A worm gear in a surveying instrument is kept in mesh by a carrier that swings a fraction of a degree, and this is the fixed pin it swings on. The pin stands on a 2.5 mm steel bracket with a 5 mm hole. From the bracket's upper face, the carrier's two 5 mm bore ball bearings have their outer faces at 4.9 and 19.1 mm; under the lower one come a 1.2 mm collar and a wave washer, 7 mm inside and 8.8 mm outside, that needs a seat at 3.2 mm and pushes up with 20 N, against which the upper inner ring must be held. The worm pushes the carrier sideways with 17 N halfway between the bearings, and any give is lost motion. We need 8,000 a year.

Stiffness and true diameters are the whole job, so the post is turned in one piece from 303 stainless. A 5.02 mm spigot presses into the bracket, and a 9 mm shoulder stands on its face and squares the pin up.

That shoulder ends at 3.2 mm as the wave washer's seat. A step 6.9 mm across and 0.25 mm high keeps the washer centred without stopping it from flexing. From there the pin is 4.98 mm, a sliding fit in the bearings with room for a film of bonding compound, and it ends level with the upper bearing at 19.1 mm. An M3 thread in the top takes a screw and washer that hold the upper ring down.

At the shoulder 17 N x 8.6 mm gives 12 MPa, and the pin bends by about 1 µm. The thread stops above this section, which stays solid.

The part in CadQuery (millimetres):

```python
"""Pivot post. z = 0 lies halfway between the bearings; the bracket's upper face is at z = -12."""

import cadquery as cq

PITCH = {2: 0.4, 2.5: 0.45, 3: 0.5, 4: 0.7, 5: 0.8}
PRELOAD_GAP = 0.5
CARRIER_H = 13
PIVOT_BEARING, PIVOT_FLANGE = (5, 8, 2.5), (9.2, 0.6)  # two MF85, bonded while a wave spring sets them against each other
BRACKET_Z = -14.5
BRACKET_T = 2.5
POST_SPIGOT = 5

POST_TOP = CARRIER_H / 2 + PIVOT_FLANGE[1]
POST_D = PIVOT_BEARING[0] - 0.02
PIVOT_COLLAR_H = 1.2
PIVOT_COLLAR_D = 9
POST_SHOULDER = -POST_TOP - PIVOT_COLLAR_H - PRELOAD_GAP

spigot, foot, pilot = POST_SPIGOT + 0.02, BRACKET_Z + BRACKET_T, POST_SHOULDER + PRELOAD_GAP / 2
post = (
    cq.Workplane("XZ")
    .polyline([
        (0, BRACKET_Z + 0.1),
        (spigot / 2, BRACKET_Z + 0.1),
        (spigot / 2, foot),
        (PIVOT_COLLAR_D / 2, foot),
        (PIVOT_COLLAR_D / 2, POST_SHOULDER),
        (6.9 / 2, POST_SHOULDER),
        (6.9 / 2, pilot),
        (POST_D / 2, pilot),
        (POST_D / 2, POST_TOP),
        (0, POST_TOP),
    ])
    .close()
    .revolve(360, (0, 0), (0, 1))
    .faces("<Z or >Z").edges().chamfer(0.3)
)

# Blind threads, drilled two pitches deeper.
size, depth = 3, 6.5
post = (
    post
    .faces(">Z").workplane(origin=(0, 0, POST_TOP)).hole(size - PITCH[size], depth + 2 * PITCH[size])
    .faces(">Z").workplane(origin=(0, 0, POST_TOP)).hole(size, depth)
)

result = post
```
